Soap and air meet at this piece, inside the stem of a foam pump, and leave it downward through a mesh. Heights are from the mesh's upper face. The mesh lies on a sleeve with a 9 mm bore and an 11.5 mm outside. The stem's bore is 15.4 mm, and the insert must hold there, with the top of its outer wall no higher than 5 mm. A soap piston's bell, 7.6 mm inside and 9.2 outside at its foot, has to stand at 3.5. Soap comes down inside the bell and 8.4 mL of air a stroke outside it, and the air should cross the soap. A rubber cone valve in the bell has a 2 mm socket, from 7.7 to 9.5, and needs something to sit on. 100,000 a year, wet with soap.

The bell's foot can be the lid of the air passages. I stand it on four pads, 60° wide and 0.8 mm high, and the four gaps between them become grooves that send air inward, at a right angle to the falling soap. Four 1.6 mm ports just inside the bell take the froth down to the mesh.

A plain boss in the centre, 2.2 mm across and up to 9.5 mm high, carries the valve, whose socket stretches over it. It needs no undercut, since the bell keeps the valve from coming off.

The outer wall presses into the stem at 15.5 mm, 0.1 mm over the bore, and forms a trough that spreads the air round the bell. A foot ring, 11 mm across, bears on the edge of the mesh above its sleeve. It is moulded in PP; pins from both halves meet in the ports, and nothing needs a slide.

The model, in OpenSCAD:

```openscad
// Mixing insert.

$fn = 96;

WALL = 1.2;
ROOT_R = 0.3;
PRESS = 0.05;
GRIP_L = 2.8;
GRIP_TAPER = 0.03;
LEAD_IN = 0.4;
SECTORS = 4;  // pads and ports round the axis
BELL_R = 3.5;
SLEEVE_R = 5.5;
INSERT_R = 7.7;
INSERT_H = 4.7;
DECK_H = 2.7;
GROOVE_H = 0.8;
PAD_ANGLE = 60;
PORT_R = 0.8;
BOSS_R = 1.1;
BOSS_H = 9.5;
EPS = 0.01;

under = DECK_H - WALL;
plug = INSERT_R + PRESS;
root = INSERT_R - WALL;

function arc(c, r, from, to, steps = 24) =
    [for (i = [0:steps]) let (a = from + (to - from) * i / steps) c + r * [cos(a), sin(a)]];

module body() {
    // the trough's outer wall leans out from the root
    lean = atan((INSERT_R - 1 - root) / (INSERT_H - DECK_H));
    root_c = [root + ROOT_R * tan(lean) - ROOT_R / cos(lean), DECK_H + ROOT_R];

    rotate_extrude()
        polygon([
            [0, under], [SLEEVE_R - WALL, under], [SLEEVE_R - WALL, 0], [SLEEVE_R, 0], [SLEEVE_R, under],  // foot
            [plug - LEAD_IN, under], [plug - GRIP_TAPER, INSERT_H - GRIP_L], [plug, INSERT_H],  // air trough
            [INSERT_R - 1, INSERT_H], each arc(root_c, ROOT_R, -lean, -90),
            [BOSS_R + 0.1, DECK_H], [BOSS_R, BOSS_H - GRIP_L],  // plain boss for the valve
            each arc([BOSS_R - LEAD_IN, BOSS_H - LEAD_IN], LEAD_IN, 0, 90), [0, BOSS_H],
        ]);
}

// pads on which the soap piston stands, with the air grooves between them
half = PAD_ANGLE / 2;
x = 2 * BELL_R * cos(half);
y = 2 * BELL_R * sin(half);

module wedge(h) {
    // scaling about the incentre moves all three sides in equally
    inradius = x * y / (2 * BELL_R + y);
    translate([x - inradius, 0, 0])
        linear_extrude(height = h, scale = 1 - h * tan(1) / inradius)  // the sides lean in toward the top
            translate([inradius - x, 0])
                polygon([[0, 0], [x, -y], [x, y]]);
}

module pad() {
    // sunk into the deck by EPS
    translate([0, 0, DECK_H - EPS])
        intersection() {
            linear_extrude(height = GROOVE_H + EPS)
                difference() {
                    circle(r = BELL_R + WALL);
                    circle(r = BELL_R);
                }
            wedge(GROOVE_H + 2 * EPS);
        }
}

// foam ports
module ports() {
    for (i = [0:SECTORS - 1])
        rotate([0, 0, i * 360 / SECTORS])
            translate([(BOSS_R + BELL_R) / 2, 0, 0])
                cylinder(r = PORT_R, h = DECK_H + GROOVE_H);
}

difference() {
    union() {
        body();
        for (i = [0:SECTORS - 1])
            rotate([0, 0, i * 360 / SECTORS])
                pad();
    }
    ports();
}
```
